In a servo's gear train, one brass wheel and one small pinion turn together on a fixed, hardened 2 mm pin. You have the pinion.

Datum is the wheel's underside. The wheel has a 3.00 mm bore, 1.3 mm long, and must stay fixed to the pinion under 22 mN m. Above it the pinion drives a 49-tooth brass wheel: module 0.3, 20 degrees, profile shift -0.45, axis 9.15 mm away, teeth from 1.7 to 3.0 mm. That stage reduces 49 to 12. A further gear on the same pin rests at 3.45 mm and turns at another speed, so leave it a film of grease.

Speed is up to 3,300 rpm and the life should match the servo's. 300,000 are needed each year.

Twelve teeth at 1.8 mm pitch radius carry 22 / 1.8 = 12 N, and each meshes four times as often as a tooth of its wheel. I make the pinion of 16MnCr5 and case-harden it, so that neither teeth nor bore wear before the brass.

A hob cannot run out against a wheel, so the pinion is separate and has a spigot, 3.02 mm by 1.3, ground for a 0.02 mm press.

The shift of +0.45 matters here. It puts the tooth root at 3.12 mm, just above the spigot, and the hob passes freely. Unshifted, the root would be 2.85 mm and the hob would cut into the spigot.

The teeth are 2.1 mm long and end at 3.4 mm, which covers the driven wheel and leaves 0.05 mm for grease under the next gear. The bore is 2.02 mm, reamed before hardening, with a small chamfer where the pin enters.

The part in CadQuery (millimetres):

```python
"""Pinion A."""

from math import acos, cos, pi, radians, sin, tan
import cadquery as cq

SEAM = 0.1
STAGE_B = (0.3, 12, 49, 0.45)
PRESSURE_ANGLE = 20
THINNING = 0.012


def pinion_of(stage):
    return stage[0], stage[1], stage[3]


def tip_radius(module, teeth, shift):
    return module * (teeth / 2 + shift + 1)


MIDDLE_PIN_D = 2
RUNNING = 0.02
A_HUB = 1.3
A_TEETH = 2.1
A_SPIGOT_D, BREAK = 3, 0.15
PRESS = {A_SPIGOT_D: 0.02}  # ground spigots in reamed brass


def polar(radius, angle):
    return radius * cos(angle), radius * sin(angle)


def gear_outline(z, module, teeth, shift, thinning=THINNING):
    """Involute teeth at height z, the first one on +x."""
    pitch, pressure = module * teeth / 2, radians(PRESSURE_ANGLE)
    base, root, tip = pitch * cos(pressure), pitch + module * (shift - 1.25), tip_radius(module, teeth, shift)
    foot, thick = max(root, base), module * (pi / 2 + 2 * shift * tan(pressure)) - thinning
    flank = [(r, thick / (2 * pitch) + tan(pressure) - pressure - tan(acos(base / r)) + acos(base / r)) for r in (foot, (foot + tip) / 2, tip)]
    step, heel, land = 2 * pi / teeth, flank[0][1], flank[2][1]
    middle, waist = flank[1]
    plan = cq.Workplane("XY", origin=(0, 0, z)).moveTo(*polar(root, -heel))
    for i in range(teeth):
        a = i * step
        if foot > root:
            plan = plan.lineTo(*polar(foot, a - heel))
        plan = (
            plan.threePointArc(polar(middle, a - waist), polar(tip, a - land))
            .threePointArc(polar(tip, a), polar(tip, a + land))
            .threePointArc(polar(middle, a + waist), polar(foot, a + heel))
        )
        if foot > root:
            plan = plan.lineTo(*polar(root, a + heel))
        plan = plan.threePointArc(polar(root, a + step / 2), polar(root, a + step - heel))
    return plan.close()


stage = STAGE_B
face = A_TEETH
spigot_d = A_SPIGOT_D
spigot = A_HUB
pin_d = MIDDLE_PIN_D
thinning = THINNING

gear = (
    cq.Workplane("XY")
    .circle((spigot_d + PRESS[spigot_d]) / 2)
    .extrude(spigot)
    .faces("<Z")
    .edges()
    .chamfer(BREAK)
    .union(gear_outline(spigot, *pinion_of(stage), thinning).extrude(face))
    .faces("<Z")
    .workplane(origin=(0, 0, 0))
    .hole(pin_d + RUNNING)
)

result = gear.faces("<Z").edges(cq.selectors.RadiusNthSelector(0)).chamfer(SEAM)
```
